The side wall of a wheeled food kiosk is a 1.5 mm steel sheet with a large window. Below the window it is too soft to push on. Design a stiffener for its inside.

- The wall is 380 mm long. Measured from its front edge, the window runs from 12 to 340 mm.
- Heights are from the window's lower edge. The pane behind the wall reaches 26 mm below it, and a fixed deck lies 127 mm below it.
- Up to 80 mm is free inward of the wall.
- Someone wheeling the kiosk may push inward with 200 N, halfway along.
- Sugar dust settles here and is wiped off daily.
- The wall is coated after this piece is on it.
- 300 a year.

The push acts inward, so the section needs width in that direction. I fold 1.5 mm DC01 into a channel 36 mm wide and 20 mm high, with one leg flat on the wall for welding. It has the wall's own thickness and takes the same coat.

It is 353 mm long and runs under all but the window's first 13 mm. Taken alone on two end supports, it sees 200 N x 353 mm / 4 = 17.7 N m. With a section modulus of about 1,190 mm³ that is 15 MPa, far below yield.

The channel opens downward, so dust finds a flat top to be wiped. But the rounded fold leaves a groove along the wall, 3 mm wide and 3 mm deep, which a cloth can't clean. So a bead of food-grade silicone fills the groove, flush with the top, about 0.7 ml a rail. It is laid after coating, as paint doesn't stick to silicone, and before the pane goes in, while a nozzle can still reach the groove. The top sits 32 mm below the window, 6 mm clear of the pane.

CAD program (build123d, mm):

```python
"""Sill rail, in the kiosk's coordinates: Y runs to the rear and Z up. The wall's inner face is at x = 433.5, its front edge at y = -192, and the window's lower edge at z = 872."""

import math
from build123d import *

Z = Vector(0, 0, 1)


def size(span):
    return span[1] - span[0]


WIDTH = 870
T = 1.5
XO = WIDTH / 2
XI = XO - T
SILL_RAIL_Y, SILL_RAIL_Z, SILL_RAIL_W, SILL_RAIL_H = (-167, 186), 840, 36, 20  # it stiffens the wall under the right window


def strip(path, t=T):
    """The section of a folded sheet: one face follows the path, and the metal lies to its left. A third number is a fold's inside radius."""
    points = [Vector(p[0], p[1]) for p in path]
    ways = [(b - a).normalized() for a, b in zip(points, points[1:])]
    sides = []
    for out in (0, t):
        edges, here = [], points[0] + Z.cross(ways[0]) * out
        for corner, given, u, v in zip(points[1:], path[1:], ways, ways[1:]):
            hand = math.copysign(1, u.cross(v).Z)
            r = (given[2] if len(given) > 2 else t) + t * (hand > 0)
            centre = corner - u * r * math.tan(math.radians(u.get_angle(v)) / 2) + Z.cross(u) * r * hand
            arc = [centre - Z.cross(w) * (r * hand - out) for w in (u, (u + v).normalized(), v)]
            edges += [Edge.make_line(here, arc[0]), Edge.make_three_point_arc(*arc)]
            here = arc[2]
        sides.append([*edges, Edge.make_line(here, points[-1] + Z.cross(ways[-1]) * out)])
    ends = [Edge.make_line(p, p + Z.cross(w) * t) for p, w in ((points[0], ways[0]), (points[-1], ways[-1]))]
    return Face(Wire([*sides[0], *sides[1], *ends]))


def sweep_along(face, plane, span, mode=Mode.ADD):
    """Extrudes a section that is drawn on a plane, from one distance off that plane to another."""
    extrude(plane.offset(span[0]) * face, size(span), dir=plane.z_dir, mode=mode)


FRONT = Plane.XZ  # sketches on the front or rear: (x, z)

with BuildPart() as rail:
    x, low = XI - SILL_RAIL_W, SILL_RAIL_Z - SILL_RAIL_H
    # The upper fold leaves a groove along the wall; food-grade silicone fills it after coating, before the pane goes in.
    sweep_along(strip([(XI, low), (XI, SILL_RAIL_Z), (x, SILL_RAIL_Z), (x, low)]), FRONT, (-SILL_RAIL_Y[1], -SILL_RAIL_Y[0]))

result = rail.part
```
